- End contact of an AA battery bay in a toy transmitter; about 30 mA flows. The same piece must serve at a plus pole and at a minus pole.
- Datum: the bay's floor and its end wall. The cell's axis is 7.2 mm above the floor.
- Plus pole: the cell's button stops 1.0 mm from the end wall, pressed by up to 7 N.
- Minus pole: a coil spring, 4 mm inside, is soldered on and must sit on the cell's axis.
- The plastic bay holds the piece by two upright slots, 10.16 mm between their outer ends, 0.5 mm wide and 12.5 mm tall. It is pushed in toward the floor and must stay when cells are changed.
- A window in the 1.5 mm floor, 3.8 × 1.2 mm at the end wall, leads to the wiring side, where a 0.8 mm lead is soldered.
- Two per transmitter, 200,000 a year.

A stamped plate does all of this in one piece. I use 0.3 mm mild steel, nickel plated so that it solders and does not rust.

The plate is 10.2 mm wide, a light squeeze in the slots, and 12.2 mm tall. Two barbs on each edge stand out 0.25 mm. They slope on the way in and bite when pulled back. The leading corners are cut off to find the slots.

At 7.2 mm above the floor a pip is pressed up by 0.7 mm. With the plate's 0.3 mm it reaches exactly the 1.0 mm where the plus button stops. At the other pole the same pip, 3.4 mm across at its foot, centres the 4 mm spring while it is soldered. So one tool makes both.

A tag 3.2 mm wide goes through the floor window. It is 4.8 mm long, which leaves 3.3 mm beyond the floor, with a 1.6 mm hole for the lead.

The part in build123d (millimetres):

```python
"""Terminal contact."""

import math
from build123d import *

AA_D = 14.3
AA_PITCH = 14.8
BAY_FLOOR = (-2.5, -1)
CONTACT_T = 0.3
CONTACT_W = 10.2
CONTACT_H = 12.2
TAG_W = 3.2
TAG_L = 4.8
PIP_D, PIP_H, BARB, BARB_Y = 2, 0.7, 0.25, (7.5, 10.5)  # a pip reaches the cell's plus pole or centres the spring; barbs bite into the slot
sin, cos, tan = (lambda a, f=f: f(math.radians(a)) for f in (math.sin, math.cos, math.tan))
AA_Z = BAY_FLOOR[0] - AA_D / 2 - 0.05
UP = (Align.CENTER, Align.CENTER, Align.MIN)


def prism(sketch, z0, z1, draft=0, mode=Mode.ADD):
    """Extrudes an outline drawn on XY from z0 to z1; it narrows by the draft on its way."""
    faces = [Pos(0, 0, z0) * (f if f.normal_at().Z * (z1 - z0) > 0 else -f) for f in sketch.faces()]
    return extrude(faces, amount=abs(z1 - z0), taper=draft, mode=mode)


def boss(d, z0, z1, at=(0, 0), draft=0, mode=Mode.ADD):
    """A round post or hole, d across at z0."""
    ends = [d / 2, d / 2 - abs(z1 - z0) * tan(draft)][:: 1 if z1 > z0 else -1]
    with Locations((*at, min(z0, z1))):
        return Cone(*ends, abs(z1 - z0), align=UP, mode=mode) if draft else Cylinder(d / 2, abs(z1 - z0), align=UP, mode=mode)


def outline(points, radius=0):
    face = Face(Wire.make_polygon(points))
    face = face if face.normal_at().Z > 0 else Face(Wire.make_polygon(points[::-1]))
    return face.fillet_2d(radius, face.vertices()) if radius else face


def contact_corners(width, tag=False):
    """A contact plate in the flat: y = 0 is the edge that goes in first and stands on the bay's floor."""
    w = width / 2
    edge = [(w - 0.5, 0), (w, 1), *(p for y in BARB_Y for p in ((w, y - 1.5), (w + BARB, y), (w, y + BARB))), (w, CONTACT_H)]
    points = [*edge, *((-x, y) for x, y in edge[::-1])]
    return points + [(-TAG_W / 2, 0), (-TAG_W / 2, -TAG_L), (TAG_W / 2, -TAG_L), (TAG_W / 2, 0)] * tag


TAG_HOLE = 1.6
TAG_HOLE_AT = (0, -TAG_L + 1.6)
BRIDGE_PIPS, TERMINAL_PIPS = ([(x, BAY_FLOOR[0] - AA_Z) for x in xs] for xs in ((-AA_PITCH / 2, AA_PITCH / 2), (0,)))


def pips(places):
    for at in places:
        boss(PIP_D + 2 * PIP_H, CONTACT_T, CONTACT_T + PIP_H, at, 45)
        boss(PIP_D + 2 * PIP_H, 0, PIP_H, at, 45, Mode.SUBTRACT)


with BuildPart() as plate:
    prism(outline(contact_corners(CONTACT_W, tag=True), 0.1), 0, CONTACT_T)
    pips(TERMINAL_PIPS)
    boss(TAG_HOLE, 0, CONTACT_T, TAG_HOLE_AT, mode=Mode.SUBTRACT)

result = plate.part
```
